Needed 30,000 times a year, this wheel takes the first 5:1 step down from a servo's motor and turns at about 4,300 rpm in grease, reversing often. With z = 0 at the gearbox floor, the motor's 10-tooth pinion (module 0.3, 20°, shift +0.4) stands 9 mm away with teeth from z = 0.3 to 2.3, and pushes with 5 N. The wheel is carried by a steel pinion of 11 teeth, module 0.3, shift +0.4, whose teeth are turned down to 3.6 mm across from its shoulder at z = 2.0 to its end at z = 0.7; that end runs on a thrust face, and two other gears turn above z = 2.6.

This is the fastest wheel in the train and carries only 5 N, so low inertia matters more than hardness. Aluminium 7075-T6 suits it. With a form factor of 0.3, since the negative shift thins the teeth at the root, tooth bending is 5 / (1.2 × 0.3 × 0.3) = 46 MPa.

A 5:1 step from 10 teeth gives 50, with a shift of −0.4 to suit the pinion at 9 mm. The wheel is 15.36 mm across and 1.2 mm thick. Against the shoulder it spans z = 0.8 to 2.0, so the pinion's end stands 0.1 mm below it and takes the thrust, and the soft wheel does not rub.

The bore is broached with the pinion's own tooth form and is 0.03 mm tighter across the tips. The teeth pass the torque, and the press only keeps the wheel on. A countersink 3.7 mm across guides the stub in.

The model, in CadQuery:

```python
"""First wheel. Here z = 0 is its underside, 0.8 mm above the gearbox floor."""

from math import acos, cos, pi, radians, sin, tan
import cadquery as cq


class Gear:
    def __init__(self, module, teeth, shift, backlash=0.015):
        self.module = module
        self.teeth = teeth
        self.shift = shift
        self.backlash = backlash


pressure_angle = 20
wheel_1 = Gear(0.3, 50, -0.4)
pinion_1 = Gear(0.3, 11, 0.4)


def tip_d(gear):
    return gear.module * (gear.teeth + 2 + 2 * gear.shift)


def root_d(gear):
    return tip_d(gear) - 4.5 * gear.module


class Stub:
    def __init__(self, d, length, pilot):
        self.d = d
        self.length = length
        self.pilot = pilot


stub_1 = Stub(3.6, 1.3, 2.8)
stub_press, stub_mouth = 0.03, 0.1  # the bore's grip, and how much wider its countersink is than the stub
wheel_1_b = 1.2


def polar(r, angle):
    return r * cos(angle), r * sin(angle)


def half_tooth(gear, r):
    """Half the angle that an involute tooth takes up at radius r."""
    alpha, pitch_r = radians(pressure_angle), gear.module * gear.teeth / 2
    thickness = gear.module * (pi / 2 + 2 * gear.shift * tan(alpha)) - gear.backlash
    here = acos(min(1, pitch_r * cos(alpha) / r))
    return thickness / (2 * pitch_r) + tan(alpha) - alpha - tan(here) + here


def toothed(gear, tip=None, root=None):
    """The outline of a gear, with a tooth on +x."""
    tip_r, root_r = (tip or tip_d(gear)) / 2, (root or root_d(gear)) / 2
    base_r = gear.module * gear.teeth / 2 * cos(radians(pressure_angle))
    foot_r = base_r if base_r > root_r + 0.03 else root_r
    radii, pitch = (foot_r, (foot_r + tip_r) / 2, tip_r), 2 * pi / gear.teeth
    foot = half_tooth(gear, foot_r)
    outline = cq.Workplane("XY").moveTo(*polar(root_r, -foot))
    for k in range(gear.teeth):
        rise, fall = ([polar(r, k * pitch + side * half_tooth(gear, r)) for r in radii] for side in (-1, 1))
        floor = [polar(root_r, k * pitch + a) for a in (foot, pitch / 2, pitch - foot)]
        if foot_r > root_r:
            outline = outline.lineTo(*rise[0])
        outline = (
            outline.threePointArc(rise[1], rise[2])
            .threePointArc(polar(tip_r, k * pitch), fall[2])
            .threePointArc(fall[1], fall[0])
        )
        if foot_r > root_r:
            outline = outline.lineTo(*floor[0])
        outline = outline.threePointArc(floor[1], floor[2])
    return outline.close()


def toothed_bore(pinion, stub):
    """The broached bore that grips a pinion's stub, on its tips and flanks."""
    broach = Gear(pinion.module, pinion.teeth, pinion.shift, pinion.backlash + stub_press / 2)
    return toothed(broach, stub.d - stub_press, stub.pilot)


def countersink(d, z):
    """The cone of a 90 degree lead-in, d across at the level z."""
    return (
        cq.Workplane("XZ")
        .polyline([(0, z - d / 2), (d / 2, z), (0, z)])
        .close()
        .revolve(360, (0, 0), (0, 1))
    )


gear = wheel_1
width = wheel_1_b
pinion = pinion_1
stub = stub_1

wheel = (
    toothed(gear)
    .extrude(width)
    .cut(countersink(stub.d + stub_mouth, width))
    .cut(toothed_bore(pinion, stub).extrude(width))
)

result = wheel
```
